Two of these links, one on each flank, keep a crawler's camera head level while a parallel main arm of 225 mm between pivots raises it. Each link turns on 6 mm studs at both ends, in flanged plastic bushes of 8 mm outside diameter that fill 3 mm of thickness under the flange. The studs' heads keep it on, 4.2 mm out from the flank. A carrying handle folds down beside the flank and can come within 4.3 mm of it, so the link has to live in that gap. When the crawler drops off a step at 3 g, each link is pushed endwise with about 175 N. It is exposed to sewage, grit and jetting; 600 are wanted per year.

The gap and the bushes both ask for a flat link 3 mm thick. With a 1 mm bush flange behind it, it ends 4 mm from the flank, or 4.2 mm when it slides out against the stud heads. That still passes the handle at its closest, but with only 0.1 mm to spare.

I laser cut it from 316, which needs no coating that grit could wear off. Only the two 8 mm eyes need accuracy. They are reamed in one set-up at 225 mm, because a link longer or shorter than the main arm would tip the head as it rises.

The body is 13 mm wide and bows up to 21 mm off the line between the eyes. That offset turns the push into bending: 175 N x 21 mm on a 3 x 13 mm section gives 43 MPa. Sideways, a 3 mm strip of this length buckles at about 1.1 kN, six times the load.

The model, in build123d:

```python
"""Front arm."""

from build123d import *

CUT = Mode.SUBTRACT
UP = (0, 0, 1)
ARM_L = 225
FRONT_ARM_T, FRONT_ARM_W = 3, 13
FRONT_ARM_LINE = [(0, 0), (11, 12), (44, 12), (210, 21), (ARM_L, 0)]


def disc(d, u=0, v=0):
    with BuildSketch() as sketch:
        with Locations((u, v)):
            Circle(d / 2)
    return sketch.sketch


def oblong(a, b, width):
    with BuildSketch() as sketch:
        SlotCenterPoint((Vector(a) + Vector(b)) / 2, b, width)
    return sketch.sketch


def along_z(sketch, z0, z1, mode=Mode.ADD):
    """Extrudes a sketch in (x, y)."""
    extrude(Plane.XY.offset(min(z0, z1)) * sketch, abs(z1 - z0), dir=UP, mode=mode)


with BuildPart() as arm:
    for a, b in zip(FRONT_ARM_LINE, FRONT_ARM_LINE[1:]):
        along_z(oblong(a, b, FRONT_ARM_W), 0, FRONT_ARM_T)
    along_z(disc(8) + disc(8, ARM_L), 0, FRONT_ARM_T, CUT)

result = arm.part
```
